This part frames the socket of an outdoor car charger, carries its lid and clamps the socket to the cover. Datum: socket axis on the cover's sloping face; y up the slope, z outward (mm). The face is flat only up to y 49.7.

- Socket body: neck radius 28.6 with a flat at y 21.6. Its ears reach radius 47.2, with their fronts at z 4. Four 3.5 mm screws come from behind at (±29.5, ±29.5) and end at z 13.
- Lid: 75 across, front at z 19, with 30 mm wide tabs above and below; a thumb must get under the lower one. It swings 182° on a 3 × 50 pin at y 41, z 15.2; knuckle radius 4. Spring foot: 0.6 wire at (−6.5, 38.9), to z 2.7.
- Lid magnet: 10 × 3 at y −38, face at z 13.5. Its partner sits here, 1 mm behind.
- Two lit arc lenses: 3.4 wide, radius 44, 47° left and right.

A tugged plug pulls each upper screw with 237 N. Rain, sun; 20,000 a year.

Holding a hinge, lenses, a magnet and highly loaded screws in one visible part calls for an injection moulding in tough, flame-retardant PC. The shell is 2.5 mm thick.

Four bosses land on the socket's ears at z 4. Each screw has about 6 mm of full thread, so the tug gives 237 N / (π × 3.5 × 6.2 mm) = 3.5 MPa.

The outside is round, 101 mm across, but cut flat at y 48: a full circle would run onto the bend in the cover. The lid lies in a recess with its floor at z 6.5. Gaps 30.9 mm wide pass its tabs and let a thumb in below.

The pin presses into 2.97 mm holes, and 4.5 mm bores outside them let it in from the side. The magnet goes into a pocket from behind, under 1 mm of skin that keeps rain off it and sets the gap. An 8 × 1.5 mm notch at the foot drains what gets in.

The model, in CadQuery:

```python
"""Surround."""

from math import cos, radians, sin, sqrt, tan
import cadquery as cq

SKIN = 2.5
DRAFT = 1
FINE_DRAFT = 0.6
PLAY = 0.3
PIN_TIGHT = 0.03  # press of the lid's pin in its holes; a knurl at one end of the pin holds it
ST35_PILOT, ST35_BOSS = 2.8, 7.2
SURROUND_R, SURROUND_FLAT, SURROUND_Z, SURROUND_DRAFT, RECESS_Z = 50.5, 48, 19, 4.5, 6.5
LID_R = 37.5
TAB_W = 30
LID_PIVOT = (41, 15.2)
KNUCKLE_R = 4
LID_PIN = (3, 50)
PIN_WAY = 4.5
CATCH_Y = -38
MAGNET = (10, 3)
MAGNET_BOSS = 13.5
MAGNET_SKIN = 1
CATCH_Z = SURROUND_Z - SKIN - MAGNET[1]
SPACER_R = 41.7
DRAIN = (8, 1.5)
ARC_R = 44
ARC_W = 3.4
ARC_SPAN = 47
SPRING_WIRE = 0.6
SPRING_R = 2.1
SPRING_X = -6.5
MOUTH_R = 26.05
MOUTH_FLAT = 19.05
SOCKET_SCREWS = cq.Workplane("XY").polarArray(SPACER_R, 45, 360, 4)


def peg(d, z0, z1, draft):
    """A round boss or hole, d across at z0, that widens by its draft toward z1."""
    height = abs(z1 - z0)
    cone = cq.Solid.makeCone(
        d / 2,
        d / 2 + height * tan(radians(draft)),
        height,
        cq.Vector(0, 0, z0),
        cq.Vector(0, 0, 1 if z1 > z0 else -1),
    )
    return cq.Workplane(obj=cone)


def at_screws(tool):
    return SOCKET_SCREWS.eachpoint(lambda loc: tool.val().moved(loc))


def arc_slot(grow, z):
    half = ARC_W / 2 + grow
    a = radians(ARC_SPAN / 2)
    inner, outer = ARC_R - half, ARC_R + half
    return (
        cq.Workplane("XY", origin=(0, 0, z))
        .moveTo(outer * cos(a), -outer * sin(a))
        .threePointArc((outer, 0), (outer * cos(a), outer * sin(a)))
        .threePointArc(
            (ARC_R * cos(a) - half * sin(a), ARC_R * sin(a) + half * cos(a)),
            (inner * cos(a), inner * sin(a)),
        )
        .threePointArc((inner, 0), (inner * cos(a), -inner * sin(a)))
        .threePointArc(
            (ARC_R * cos(a) - half * sin(a), -ARC_R * sin(a) - half * cos(a)),
            (outer * cos(a), -outer * sin(a)),
        )
        .close()
    )


def surround_body(wall):
    gap, heel = PLAY + wall, LID_PIVOT[0] + KNUCKLE_R
    body = peg(2 * (SURROUND_R - wall), 0, SURROUND_Z - wall, -SURROUND_DRAFT)
    if not wall:
        body = body.edges(">Z").fillet(1)
    lean = radians(SURROUND_DRAFT)
    flat = cq.Plane(origin=(0, SURROUND_FLAT - wall, 0), xDir=(1, 0, 0), normal=(0, cos(lean), sin(lean)))
    body = body.cut(cq.Workplane(flat).rect(4 * SURROUND_R, 4 * SURROUND_R).extrude(SURROUND_R))
    body = body.cut(peg(2 * (LID_R + gap), RECESS_Z - wall, SURROUND_Z, SURROUND_DRAFT))
    for top, floor in ((heel + 0.1, RECESS_Z), (2 * heel, LID_PIVOT[1] - KNUCKLE_R - 0.5)):  # way for the lid's tabs, shut and open
        body = body.cut(
            cq.Workplane("XY", origin=(0, top + gap - 2 * SURROUND_R, SURROUND_Z))
            .rect(TAB_W + 2 * gap + PLAY, 4 * SURROUND_R)
            .extrude(floor - wall - SURROUND_Z, taper=DRAFT)
        )
    return body


surround = surround_body(0).cut(surround_body(SKIN))

surround = surround.union(at_screws(peg(ST35_BOSS, RECESS_Z - SKIN, SURROUND_Z - SKIN, FINE_DRAFT)))
surround = surround.cut(at_screws(peg(ST35_PILOT + 0.2, RECESS_Z - SKIN, SURROUND_Z - SKIN, -FINE_DRAFT)))

mouth_r, mouth_flat = MOUTH_R + SKIN + PLAY, MOUTH_FLAT + SKIN + PLAY
mouth_x = sqrt(mouth_r**2 - mouth_flat**2)
surround = surround.cut(
    cq.Workplane("XY", origin=(0, 0, RECESS_Z))
    .moveTo(-mouth_x, mouth_flat)
    .threePointArc((0, -mouth_r), (mouth_x, mouth_flat))
    .close()
    .extrude(-SKIN)
)

slot = arc_slot(0.1, SURROUND_Z).extrude(-SKIN)
for turn in (0, 180):
    surround = surround.cut(slot.rotate((0, 0, 0), (0, 0, 1), turn))

surround = surround.cut(
    cq.Workplane("YZ", origin=(0, *LID_PIVOT))
    .circle((LID_PIN[0] - PIN_TIGHT) / 2)
    .extrude(2 * SURROUND_R, both=True)
)
pin_way = (
    cq.Workplane("YZ", origin=(LID_PIN[1] / 2, *LID_PIVOT))
    .circle(PIN_WAY / 2)
    .extrude(SURROUND_R - LID_PIN[1] / 2)
)
surround = surround.cut(pin_way).cut(pin_way.mirror("YZ"))

# the lid shuts on this boss, which takes a magnet from behind
surround = surround.union(peg(MAGNET_BOSS, CATCH_Z, RECESS_Z, DRAFT).translate((0, CATCH_Y, 0)))
surround = surround.cut(
    peg(MAGNET[0] + 0.1, CATCH_Z - MAGNET_SKIN, RECESS_Z - SKIN, FINE_DRAFT).translate((0, CATCH_Y, 0))
)

surround = surround.cut(
    cq.Workplane("XY", origin=(0, -SURROUND_R, 0))
    .box(DRAIN[0], CATCH_Y + SURROUND_R, DRAIN[1], centered=(True, False, False))
)
surround = surround.cut(
    cq.Workplane("XY", origin=(SPRING_X, LID_PIVOT[0] - SPRING_R, 0))
    .circle(SPRING_WIRE / 2 + 0.15)
    .extrude(2 * SURROUND_Z, both=True)
)

result = surround
```
